- Job: hang an overhead runway rail from the hall steel. The plate sits inside the rail's top slot and is drawn up against the slot's lips.
- Slot: mouth 18 mm wide, lips 7 mm thick. The cavity below them is 34 mm wide and 15 mm deep, and is open at the rail's end.
- From above come two M10 screws, 50 mm apart on the slot's centreline. Their tips end 14 mm below the lips' underside.
- Load: 4 kN downward from the rail in a hard stop, shared by both screws.
- Indoors, dry.
- The plate is slid in from the rail's end, and must not turn while the screws are tightened.
- 360 a year.

The plate has to bear on two lips and give two screws a thread, so a flat piece of S235 does it: laser-cut, tapped M10 and zinc plated.

It is 32 mm wide in the 34 mm cavity. It slides freely, cannot turn, and overlaps each lip by 7 mm.

Thickness is 12 mm. That gives 1.2 diameters of thread and leaves 3 mm below the plate. The screw tips come 2 mm through, 1 mm clear of the slot's floor.

Across the slot, 2 kN on each lip at a 12.5 mm lever makes 25 N·m. The section through both holes has 70 × 12² / 6 = 1,680 mm³, so the rail's load makes 15 MPa.

Tightening bends the plate far more. At 25 N·m, with a torque factor of 0.2, each M10 screw pulls with 12.5 kN. Each lip then bears 12.5 kN, which makes 156 N·m and 93 MPa, against a yield of 235 MPa. Both screws together clamp with 25 kN, well over the 4 kN load. The full torque of a 12.9 screw, some 80 N·m, would make about 300 MPa and bend the plate for good. So strength limits the torque: tighten the screws to 25 N·m.

The 90 mm length leaves 20 mm beyond each screw, and 3 mm corners help it enter the slot.

The part in build123d (millimetres):

```python
"""Slot plate."""

from collections import defaultdict
from math import radians, sin, tan
from build123d import *

SUSPENSION_SCREWS = [(-25, 0), (25, 0)]
Z = Vector(0, 0, 1)
CUT = Mode.SUBTRACT
LEAD_IN = 0.5
EDGE_BREAK = 0.3  # on milled edges, and on the cut edges of pieces that are too large to tumble
HOLE_TABLE, LEAD_INS = [], []  # diameter, mouth, way and depth of each hole; diameter, mouth and way of each lead-in


def rect(u0, u1, v0, v1, radius=0):
    return [(u0, v0, radius), (u1, v0, radius), (u1, v1, radius), (u0, v1, radius)]


def outline(corners):
    """A sketch through corners (u, v) or (u, v, radius)."""
    points, turns = [Vector(c[0], c[1]) for c in corners], []
    for k, corner in enumerate(corners):
        here, radius = points[k], corner[2] if len(corner) > 2 else 0
        back, on = (points[k - 1] - here).normalized(), (points[(k + 1) % len(points)] - here).normalized()
        half = radians(back.get_angle(on)) / 2
        crown = here + (back + on).normalized() * (radius / sin(half) - radius) if radius else None
        turns.append((here + back * (radius / tan(half)), crown, here + on * (radius / tan(half))))
    edges = []
    for (start, crown, end), (following, _, _) in zip(turns, turns[1:] + turns[:1]):
        if crown is not None:
            edges.append(Edge.make_three_point_arc(start, crown, end))
        if (following - end).length > 1e-6:
            edges.append(Edge.make_line(end, following))
    return Face(Wire(edges))


def on(axis, level, points=((0, 0),)):
    """Points of a face square to an axis: (y, z) for X, (x, z) for Y, (x, y) for Z."""
    return [Vector(level, u, v) if axis.X else Vector(u, level, v) if axis.Y else Vector(u, v, level) for u, v in points]


def prism(corners, axis, start, end, mode=Mode.ADD):
    """Extrudes a sketch along X, Y or Z."""
    plane = Plane.YZ if axis.X else Plane.XZ if axis.Y else Plane.XY
    extrude(Pos(axis * start) * (plane * outline(corners)), amount=end - start, dir=axis, mode=mode)


def seats(points, way):
    return [Location(Plane(origin=p, z_dir=way)) for p in points]


def bosses(diameter, points, way, length, mode=Mode.ADD):
    with Locations(*seats(points, way)):
        Cylinder(diameter / 2, length, align=(Align.CENTER, Align.CENTER, Align.MIN), mode=mode)


def holes(diameter, points, way, depth):
    HOLE_TABLE.extend((diameter, Vector(p), way, depth) for p in points)
    bosses(diameter, points, way, depth, CUT)


def reamed(diameter, points, way, depth, mouths=2):
    """Holes that fit, with a lead-in at each mouth."""
    holes(diameter, points, way, depth)
    chamfer_mouths(diameter, points, way, depth, mouths)


def chamfer_mouths(diameter, points, way, depth, mouths=2):
    for along, inward in ((0, way), (depth, -way))[:mouths]:
        rims = [Vector(p) + way * along for p in points]
        LEAD_INS.extend((diameter, p, inward) for p in rims)
        with Locations(*seats(rims, inward)):
            Cone(diameter / 2 + LEAD_IN, diameter / 2 - LEAD_IN, 2 * LEAD_IN, align=(Align.CENTER, Align.CENTER, Align.MIN), mode=CUT)


def break_sheet_edges(part, thickness):
    """Chamfers a sheet's cut outline on both sides."""
    normals = defaultdict(list)
    for face in part.faces():
        for edge in face.outer_wire().edges():
            normals[edge].append(face.normal_at(edge @ 0.5))
    sharp = [edge for edge, sides in normals.items() if sides[0].get_angle(sides[-1]) > 45]
    chamfer([edge for edge in sharp if abs(edge.length - thickness) > 0.001], EDGE_BREAK)


def plate(corners, thickness, *drilled, fits=(), deburred=False):
    """A flat plate on z = 0 with groups of (diameter, points)."""
    with BuildPart() as part:
        prism(corners, Z, 0, thickness)
        for diameter, points in drilled:
            (reamed if diameter in fits else holes)(diameter, on(Z, 0, points), Z, thickness)
        if deburred:
            break_sheet_edges(part, thickness)
    return part.part


result = plate(rect(-45, 45, -16, 16, 3), 12, (10, SUSPENSION_SCREWS))
```
